- Holds one pivot of a cabinet door. Two doors turn on one block below and one above each.
- The block sits on the flat face of an 80 mm frame tube. The pivot axis is square to that face, 12 mm in from the tube's outer side, where the cabinet's skin begins. The tube's corners are rounded to 8 mm, so the flat ends 4 mm outside the axis.
- The pivot is a shoulder screw, 8 mm diameter by 10 mm, with an M6 thread 11 mm long. It must be removable.
- The door's edge is 16 mm from the tube. A washer at least 3 mm thick goes between door and lower block.
- Load: a 10 kg door with its centre of mass 426 mm from the axis, on pivots about 860 mm apart.
- 800 a year, indoors.

The door pulls each pivot sideways with only 100 N x 426 / 860 = 50 N, so the thread and the gap decide the shape. A thickness of 12 mm takes the whole 11 mm thread and lets the screw's shoulder seat on the face. It leaves 4 mm of the 16 for the washer.

The plan is 30 x 20 mm with the M6 thread in the centre. Its long side runs along the tube. Across the tube it ends 10 mm from the axis, 2 mm short of the skin. Its outer 6 mm overhang the tube's rounded corner, with a gap of up to 2.7 mm, so I weld it along the inner long side and the flat part of both ends, and leave the outer side free.

I laser-cut its outline from S235 plate, which welds straight to the frame. The 5 mm core hole is too small to laser-cut well in 12 mm plate, so I drill it, and tap it right through. Being symmetrical, it serves at top and bottom of either door. The thread is masked when the frame is powder coated.

CAD program (CadQuery, mm):

```python
"""Pivot block."""

import cadquery as cq

PIVOT_BLOCK = 12

pad = (
    cq.Workplane("XY")
    .rect(30, 20)
    .extrude(PIVOT_BLOCK)
    .edges("|Z")
    .fillet(3)
    .faces(">Z")
    .workplane(origin=(0, 0, PIVOT_BLOCK))
    .hole(6)
)

result = pad
```
